The tool flange of a robot wrist turns in one slim bearing. This piece closes the wrist below it. Measure downward from the lower face of the carrier above.

- Carrier: 73 mm across; spigot 50.98 across and 4 long; four M3 screws pass through it on a 58 circle at 30°, 150°, 210° and 330°.
- Bearing: 40 × 51 × 5, from 4 to 9. Its outer ring must be clamped against the spigot.
- Flange: collar 43.6 across from 9 to 13, then 40 across. A 40 × 47 × 4 shaft seal runs on it.
- Static seal to the carrier: O-ring 51 × 1.
- Tool: starts at 19, 48 mm across, with two lugs that reach 28.2 mm from the axis.
- For zeroing, a 2.5 mm pin must pass radially into the collar at 11, at 225°; the hole must close afterwards.
- Tilting load 4 N m. Splashes, wiping.
- 100 a year.

Clamping the bearing matters most, so the ring's top face stays 0.2 mm short of the carrier. The screws then press the outer ring between the spigot and a 2 mm shoulder at 9 mm.

The 51 mm bore holds the bearing and also centres on the carrier's spigot. The 47 mm bore below holds the seal and clears the collar. Both are turned in one chucking, so seal and bearing share an axis. At the mouth a recess 1.3 mm wide squeezes the 1 mm O-ring to 0.75.

Outside, the ring is 67 mm across and ends at 18 mm, 1 above the tool. Four M3 heads are sunk 3.5 mm. Tilting in the worst direction loads one with √(69² + 40²) = 80 N, from 4 / (4 × 0.0145) and 4 / (4 × 0.0251), which is little.

The zero hole is reamed 2.5 mm, with an M3 thread outside for a set screw that shuts it. The hole leads in behind both seals, so the screw goes in with thread-locking compound. 6061 is light at the arm's end, and anodising withstands wiping.

The part in OpenSCAD (millimetres):

```openscad
// Bearing housing. The black ring: it holds the flange's seal, centres on the carrier's spigot, and clamps the flange's bearing against it.
// z points up, and the carrier's lower face is z = -45.

$fn = 180;
eps = 0.01;

LEAD = 0.5;  // lead-in chamfers
EDGE = 0.3;  // chamfers on the upper edges
FLOAT = 0.2;  // the gap under the carrier that lets the ring clamp the bearing
CLEAR = 3.4;  // M3 clearance hole
HEAD = 5.5;  // M3 head, ISO 4762
TWIST_RACE = [40, 51, 5];
SEAL = [40, 47, 4];
GLAND = [1.3, 0.75];  // width and height of the O-ring's room, with the gap under the carrier
J6_RACE = -49;
J6_COLLAR = 4;  // the flange's collar under its bearing

// with the twist at 0, a pin goes through the black ring into that collar; a set screw shuts its hole
TWIST_ZERO_AT = 225;
TWIST_ZERO_D = 2.5;
TWIST_ZERO_PLUG = 3;
TWIST_ZERO_THREAD = 5;

WHITE_LOW = -45;
BLACK_D = 67;
BLACK_LOW = -63;
RING_SCREWS = [30, 150, 210, 330];
RING_SCREWS_R = 29;
RING_SINK = 3.5;

r = BLACK_D / 2;
race = TWIST_RACE[1] / 2;
seal = SEAL[1] / 2;
floor_z = J6_RACE - TWIST_RACE[2];
top = WHITE_LOW - FLOAT;
gland = race + GLAND[0];
low = WHITE_LOW - GLAND[1];

module ring() {
    rotate_extrude()
        polygon([
            [race, low - EDGE], [race + EDGE, low],
            [gland, low], [gland, top],
            [r - EDGE, top], [r, top - EDGE],
            [r, BLACK_LOW + LEAD], [r - LEAD, BLACK_LOW],
            [seal + LEAD, BLACK_LOW], [seal, BLACK_LOW + LEAD],
            [seal, floor_z], [race, floor_z]
        ]);
}

// Clearance hole for a sunk ISO 4762 head, from below.
module counterbore(sink, depth) {
    translate([0, 0, -eps])
        cylinder(d = HEAD + 0.5, h = sink + eps);
    translate([0, 0, sink - eps])
        cylinder(d = CLEAR, h = depth - sink + eps);
}

// The twist's zero hole, down from z = 0: a thread for the plug, the pin's hole and its lead-in.
module twist_zero() {
    depth = r - seal + 0.5;
    mouth = TWIST_ZERO_D / 2 + 0.3;

    translate([0, 0, -TWIST_ZERO_THREAD])
        cylinder(d = TWIST_ZERO_PLUG, h = TWIST_ZERO_THREAD + eps);
    translate([0, 0, -depth])
        cylinder(d = TWIST_ZERO_D, h = depth + eps);
    translate([0, 0, -mouth])
        cylinder(r1 = 0, r2 = mouth + eps, h = mouth + eps);
}

difference() {
    ring();

    for (a = RING_SCREWS)
        rotate([0, 0, a])
            translate([RING_SCREWS_R, 0, BLACK_LOW])
                counterbore(RING_SINK, WHITE_LOW - BLACK_LOW);

    rotate([0, 0, TWIST_ZERO_AT])
        translate([r, 0, floor_z - J6_COLLAR / 2])
            rotate([0, 90, 0])
                twist_zero();
}
```
